Between the flat-bladed rotor rows of our turbomolecular pump stand four fixed blade rows, and this part forms them. The rotor is one piece, so it must enter from the side. We need 12,000 rows a year.

Zero is the top of the spacer ring on which the row rests. The next ring starts at 0.3 mm, and its skirt, 104.1 mm in bore, surrounds the joint. Both rings offer a land from 50.1 to 52 mm radius, and a spring presses the stack together with 700 N. The rotor row below ends at −0.9 mm, the one above starts at 2.6 mm, and the hub between them is 58 mm thick. Rotor blades reach from 39.5 or 36 to 49.5 mm radius, lie at 16 or 22° and turn anticlockwise seen from the inlet, upper edge leading. Keep at least 0.8 mm from them axially. The space is under clean vacuum, and air sometimes rushes in from below.

Two half rings make a row, so a pump takes eight and a year 24,000. That pays for a die that shears the blades from 0.3 mm stainless 304 sheet and bends them up in place.

Each half has 32 blades at 21°, rising clockwise against the rotor's. They span 36 to 48.4 mm radius. Every blade but one stays joined along one edge to a radial web 0.8 mm wide, and 0.4 mm slots free its two ends so that it bends without tearing. The parting between the halves splits a web, so one end blade of each half hangs on a strip of 0.4 mm, and of 0.25 mm at its slots, which is less than the sheet's thickness. The die's first strokes must show that this strip stays flat; if it twists, that blade is left unsheared. The bent part is 1.7 mm high, which leaves 0.9 mm to the rotor both above and below.

Inside the blades a flat band runs in to a 60 mm bore, 1 mm clear of the hub. The outer rim is 100 mm across and lies just inside the lands. Six tabs, each 6 mm wide, reach out to 51.8 mm radius; the rings pinch them and the skirt centres them. The clamping pressure is 700 / (12 × 6 × 1.7) = 5.7 MPa.

The part in build123d (millimetres):

```python
"""Lower stator."""

from math import radians, tan
from build123d import *

LOWER_STATOR = (30, 36, 32, 21)
SHEET, WEB, RELIEF, BEND_R, BEND_K, VANE_R, STATOR_R = 0.3, 0.8, 0.4, 0.3, 0.38, 48.4, 50
TAB_R, TAB_W, TAB_ANGLES = 51.8, 6, range(15, 180, 30)


def slope(run, angle):
    return run * tan(radians(angle))


def vane_outline(root, count):
    """One stator blade in the flat; it is sheared along these points and stays fast between the last and the first."""
    return [(-VANE_R, WEB / 2), *[(-r, slope(r, 180 / count) - WEB / 2) for r in (VANE_R, root)], (-root, WEB / 2)]


def vane_reliefs(root, count):
    """The slots that free the ends of a blade and reach past its bend."""
    _, (tip, wide), foot, (_, fast) = vane_outline(root, count)
    return [[(x, fast - SHEET / 2), (x + RELIEF, fast - SHEET / 2), (x + RELIEF, y), (x, y)] for x, y in ((tip - RELIEF, wide), foot)]


def stator_half(bore, root, count, angle):
    """Its blades rise clockwise, against those of the rotor."""
    flat, allowance = vane_outline(root, count)[::-1], radians(angle) * (BEND_R + BEND_K * SHEET)
    hinge = Axis((0, WEB / 2, SHEET + BEND_R), (1, 0, 0))
    with BuildPart() as leaf:
        with BuildSketch():
            Polygon(*[(x, max(y - allowance, WEB / 2)) for x, y in flat], align=None)
        extrude(amount=SHEET)
    with BuildPart() as vane:
        revolve(leaf.faces().sort_by(Axis.Y)[0], hinge, angle)
        add(leaf.part.rotate(hinge, angle))
    with BuildPart() as part:
        with BuildSketch():
            Circle(STATOR_R)
            Circle(bore, mode=Mode.SUBTRACT)
            split(bisect_by=Plane.XZ, keep=Keep.BOTTOM)
            with Locations([Rot(Z=a) * Pos(TAB_R, 0) for a in TAB_ANGLES]):
                Rectangle(TAB_R - VANE_R, TAB_W, align=(Align.MAX, Align.CENTER))
            with PolarLocations(0, count, angular_range=-180):
                for outline in (flat, *vane_reliefs(root, count)):
                    Polygon(*outline, align=None, mode=Mode.SUBTRACT)
        extrude(amount=SHEET)
        with PolarLocations(0, count, angular_range=-180):
            add(vane.part)
    return part.part


result = stator_half(*LOWER_STATOR)
```
